Small steel pins in a servo's gearbox need a bearing at three places: two in a moulded nylon cover and one in an aluminium housing. That makes 9,000 pieces a year.

- Pins: Ø2.005, hardened and ground. One stands still and presses with up to 130 N; its end, chamfered 0.2 mm, reaches 1.2 mm into the seat. The others turn at up to 1,800 rpm and press with up to 50 N at stall.
- Seats: Ø3.5 in nylon, Ø3.51 to 3.52 in aluminium, all 1.8 mm deep with a flat floor.
- Surrounding bosses: at least Ø5.8.
- End faces of the gears, Ø3.8 to 6.8, run 0.4 mm from the seat's mouth and need 0.1 mm of float.
- Grease is present.
- Radial play on the pins shows up as steering play, so it must be small.
- The shop reams no hole below 2 mm.

One bush for all three seats keeps a single set-up at 9,000 a year. Free-cutting brass C360 runs well on hardened steel in grease. It is turned, knurled and reamed in one chucking, then countersunk at the flange.

The bore is 2.02 mm, 0.015 mm over the pin. The still pin bears on about 1.15 mm of it: 130 / (2 × 1.15) = 57 MPa.

Outside, the knurl measures 3.54 mm over its crests and bites into every seat; in the aluminium seat the grip is only 0.02 to 0.03 mm. Even that can close the bore by about 0.01 mm, most of the play, so this bush is sized last, in place, by a polished pin that brings the bore back to 2.02 mm. The nose is chamfered to lead in.

The body is 1.7 mm long, so the flange stops it before it meets the seat's floor. That flange, 4.4 mm across and 0.3 mm thick, is the gears' thrust face and leaves the 0.1 mm of float.

The part in CadQuery (millimetres):

```python
"""Pin bush."""

import cadquery as cq

LEAD_IN = 0.3
EDGE_BREAK = 0.15
PIN_BORE_D = 2.02  # reamed; with the teeth's backlash it leaves 0.6 degrees of play at the output
BUSH_D, BUSH_L, BUSH_FLANGE_D, BUSH_FLANGE_T, BUSH_GRIP = 3.5, 1.7, 4.4, 0.3, 0.04  # knurled outside


def bush_outline():
    """A bush's turned outside from its nose up; the flange's underside is z = 0."""
    body, flange = (BUSH_D + BUSH_GRIP) / 2, BUSH_FLANGE_D / 2
    return [(body - EDGE_BREAK, -BUSH_L), (body, LEAD_IN - BUSH_L), (body, 0), (flange, 0), (flange, BUSH_FLANGE_T)]


bore = PIN_BORE_D

bush = (
    cq.Workplane("XZ")
    .polyline([(0, BUSH_FLANGE_T), (0, -BUSH_L), *bush_outline()])
    .close()
    .revolve(360, (0, 0, 0), (0, 1, 0))
    .faces(">Z")
    .workplane()
    .cskHole(bore, bore + 2 * EDGE_BREAK, 90)
)

result = bush
```
